This is the lowest plate of a 650 g six-rotor aircraft. It clamps six arms from below and carries the battery. Positions are in mm, forward of the middle motors' line and to each side of the centre line.

- Arms: 14 mm wide, each on two M3 screws. Inner screws: (69.5, ±26.5), (28.5, ±51), (−22, ±29.5). Outer screws: (85.2, ±52.1), (20.5, ±79.9), (−47.2, ±45.8).
- Each arm has an 18.5 × 5 mm tie slot midway between its screws; ties must pass through.
- A second lower plate, the middle plate, clamps the arms from above. Except at the tail, it shares this plate's edge, windows and slots.
- A camera with a 28 × 11 mm foot stands at (102.5, 0).
- Battery: 105 × 34 × 24 mm, 180 g, on two 20 mm straps. It is centred at −62 underneath or −100 on top.
- A hard landing is 10 g.
- It ships in a mailer 270 × 200 mm inside.
- It must not shadow aerials.
- 2,000 a year, at low cost.

The battery reaches far aft, so the plate runs back into a tray, 241 mm long overall and inside the mailer. Copper-free FR4 suits it: it does not conduct, and 2,000 a year can be drilled and routed without tooling.

The outer strap slots are 22 × 4 mm and start 18 mm from the centre line, just outside the pack's 17 mm half-width. Two rows, at −95 and −63, take the two straps.

The worst case is the pack on top at 10 g, 17.6 N. At the front end of the slots, 46 mm from the pack's centre, about 38 mm of width remains. At 1.6 mm thick the stress is 17.6 × 46 / (38 × 1.6² / 6) = 50 MPa. FR4 bears this easily, though the tray visibly bends.

An 8 mm radius lobe backs each outer screw. Windows between the arms save mass, and the floor under the camera's foot stays solid.

The model, in CadQuery:

```python
"""Bottom plate."""

from math import cos, dist, radians, sin
import cadquery as cq

PLATE_T = 1.6
M3_HOLE = 3.2
FRONT_ARM = (69.5, 26.5, 58.5)
MIDDLE_ARM = (28.5, 51, 105.5)
REAR_ARM = (-22, 29.5, 147)
ARMS = [(x, side * y, side * angle) for side in (1, -1) for x, y, angle in (FRONT_ARM, MIDDLE_ARM, REAR_ARM)]
CLAMP_PITCH = 30
ROOT_SLOT_AT, ROOT_SLOT = 15, (18.5, 5)
LOBE_R, LOBE_BLEND = 8, 11
BODY_EDGE = [(-47, 44.5, 0), (21, 76, 0), (81, 52.5, 0), (127.5, 12, 24)]
BODY_WINDOWS = [
    [(-12.5, 27.5, 2), (25, 27.5, 2.5), (25, 51, 2.5), (-12.5, 32.5, 2)],
    [(-25.5, 46.5, 2), (-12.5, 38.5, 2.5), (0, 45.5, 2.5), (-6, 57.5, 2.5)],
    [(1.5, 61, 2.5), (6.5, 49, 2.5), (16.5, 53.5, 2.5), (13, 66, 2.5)],
    [(38, 63.5, 2), (42, 46, 2.5), (63, 38.5, 2.5), (70, 49.5, 2.5)],
    [(32, 39.5, 2), (33, 30, 2), (55, 21.5, 2.5), (61.5, 32, 2.5)],
    [(80, 22, 2), (107, 22, 1.5), (89.5, 37, 2.5)],
]
TAIL_WINDOW = [(-38.5, 0, 8), (-31, 10, 10), (-29, 17.5, 2), (-23.5, 17.5, 2)]
NOSE_HOLE_AT, NOSE_HOLE = (115, 15.5), 2.5
NOSE_SLOT_X, NOSE_SLOT = 117, (18, 7.5)  # across, under the lens
TIE_SLOTS_AT, TIE_SLOT = [(42, 8), (65, 8), (59, 16), (72, 16)], (8, 3.5)
CONTROLLER_X = 4.5
TRAY = [(-113, 25, 6), (-49.5, 29.5, 5), (-49.5, 43.5, 0)]
TRAY_BLEND = 5
TRAY_SLOTS_X, TRAY_SLOT_PITCH, TRAY_SLOT_COUNT, TRAY_SLOT = (-95, -63), 10, 5, (22, 4)
BELLY_HOLE, BELLY_CIRCLE_R = 9, 14.5
NEAR = 0.001


def mirrored(points):
    """The right side's counterparts of points or corners on the left; those on the centre line have none."""
    return [(x, -y, *rest) for x, y, *rest in reversed(points) if y]


def both_sides(points):
    return [*points, *mirrored(points)]


def along_arms(distance):
    """The point on each arm's centre line at that distance from its inner screw."""
    return [(x + distance * cos(radians(angle)), y + distance * sin(radians(angle))) for x, y, angle in ARMS]


INNER_SCREWS = along_arms(0)
OUTER_SCREWS = along_arms(CLAMP_PITCH)


def outline(corners):
    """The plate inside a list of rounded corners."""
    shape = cq.Workplane("XY").polyline([(x, y) for x, y, _ in corners]).close().extrude(PLATE_T)
    for x, y, r in corners:
        if r:
            shape = shape.edges(cq.selectors.NearestToPointSelector((x, y, PLATE_T / 2))).fillet(r)
    return shape


def lobe_roots(body):
    """The corners at which the lobes leave a lower plate's edge, from the tail forward."""
    return (
        body.edges("|Z")
        .filter(lambda e: any(abs(dist(e.Center().toTuple()[:2], screw) - LOBE_R) < NEAR for screw in OUTER_SCREWS))
        .sort(lambda e: e.Center().x)
    )


# the edge with a lobe at each arm
plate = outline(both_sides(TRAY + BODY_EDGE))
for (x, y), (_, _, angle) in zip(OUTER_SCREWS, ARMS):
    lobe = cq.Workplane("XY").circle(LOBE_R).extrude(PLATE_T)
    plate = plate.union(lobe.rotate((0, 0, 0), (0, 0, 1), angle + 180).translate((x, y, 0)))
plate = lobe_roots(plate)[2:].fillet(LOBE_BLEND)
plate = lobe_roots(plate)[:2].fillet(TRAY_BLEND)

# the lattice
for window in BODY_WINDOWS:
    plate = plate.cut(outline(window)).cut(outline(mirrored(window)))
plate = plate.cut(outline(both_sides(TAIL_WINDOW)))

# the slots
for middle, (_, _, angle) in zip(along_arms(ROOT_SLOT_AT), ARMS):
    plate = plate.pushPoints([middle]).slot2D(*ROOT_SLOT, angle).cutBlind(PLATE_T)
tray_slots = [
    (x, (i - (TRAY_SLOT_COUNT - 1) / 2) * TRAY_SLOT_PITCH) for x in TRAY_SLOTS_X for i in range(TRAY_SLOT_COUNT)
]
plate = (
    plate
    # the middle plate's tie slots and nose slot repeat here
    .pushPoints(both_sides(TIE_SLOTS_AT)).slot2D(*TIE_SLOT).cutBlind(PLATE_T)
    .pushPoints([(NOSE_SLOT_X, 0)]).slot2D(*NOSE_SLOT, 90).cutBlind(PLATE_T)
    .pushPoints(tray_slots).slot2D(*TRAY_SLOT).cutBlind(PLATE_T)
)

# the holes
plate = (
    plate
    .pushPoints(INNER_SCREWS + OUTER_SCREWS).circle(M3_HOLE / 2).cutBlind(PLATE_T)
    .pushPoints(both_sides([NOSE_HOLE_AT])).circle(NOSE_HOLE / 2).cutBlind(PLATE_T)
    .center(CONTROLLER_X, 0).polarArray(BELLY_CIRCLE_R, 0, 360, 4).circle(BELLY_HOLE / 2).cutBlind(PLATE_T)
)

result = plate
```
